Six small oval push keys sit on the face of a toy's remote, which makes 1.8 million a year.

Heights in mm from the inner face of the case:

- The case's wall is 1.5 thick. The opening is 9.4 x 6.0 with corners of 2.6 radius.
- A switch stands behind the opening's middle. Its plunger, 2.5 diameter, ends 4.5 below the inner face. It moves 0.25 and needs 1.6 N, and its own spring returns it.
- The key is laid in from behind before the board goes on, and must not fall out through the front.
- It must never hold the switch down, whatever the tolerances.
- The thumb should find it by feel.

The switch brings its own spring, so the key can be a loose cap with no hinge and no clip. It is moulded in ABS, in a simple two-part tool.

The cap is 9 x 5.6 mm, which leaves 0.2 mm a side in the opening. It stands 1.3 mm proud with a 0.6 mm rounded edge: easy to feel, and still proud after the 0.25 mm stroke.

A flange 10.4 x 7 mm and 1 mm thick is wider than the opening by 0.5 mm a side, and keeps the key in. At rest its top lies 0.2 mm below the case's inner face. That gap means the case can't press the key down on its switch.

A 1.4 mm stem in the middle reaches down 4.3 mm from the flange's top and stands on the plunger. Round the stem the cap is hollow, with walls of about 1 mm, so the top sinks little as it cools. A faint mark may still show over the stem, whose root is 1.5 mm thick under a top of 1.1 mm.

The model, in CadQuery:

```python
"""Oval key, with the top of its flange on z = 0, which lies 0.2 below the case's inner face; +z points out through the front."""

import math
import cadquery as cq

PLUNGER_TOP = 7
R_WALL = 1.5
R_FACE = 33
OVAL_KEY = (9, 5.6, 2.4)
KEY_PROUD = 1.3
KEY_FLANGE = 0.7
KEY_FREE = 0.2  # between flange and case, so that no switch is held down
R_BOARD_TOP = 20


def centred(w, h, r):
    return cq.Sketch().rect(w, h).vertices().fillet(r)


def post(x, y, z0, z1, d, draft=0.6):
    """A round boss or core pin that stands on z0 and is d across at its free end z1."""
    length = abs(z1 - z0)
    root = d / 2 + length * math.tan(math.radians(draft))
    return cq.Solid.makeCone(root, d / 2, length, cq.Vector(x, y, z0), cq.Vector(0, 0, z1 - z0))


R_INSIDE = R_FACE - R_WALL
KEY_STEM = R_INSIDE - KEY_FREE - R_BOARD_TOP - PLUNGER_TOP

w, h, r = OVAL_KEY
height = R_WALL + KEY_PROUD + KEY_FREE
stem = KEY_STEM

flange = (
    cq.Workplane("XY", origin=(0, 0, -1))
    .placeSketch(centred(w + 2 * KEY_FLANGE, h + 2 * KEY_FLANGE, r + KEY_FLANGE))
    .extrude(1)
)
hollow = (
    cq.Workplane("XY", origin=(0, 0, -1.1))
    .placeSketch(centred(w - 2, h - 2, max(r - 1, 0.4)))
    .extrude(height, taper=1)
)
cap = (
    cq.Workplane("XY")
    .placeSketch(centred(w, h, r))
    .extrude(height, taper=1)
    .faces(">Z")
    .edges()
    .fillet(0.6)
    .union(flange)
    .cut(hollow)
    .union(post(0, 0, height - 0.8, -stem, 1.4))
)

result = cap
```
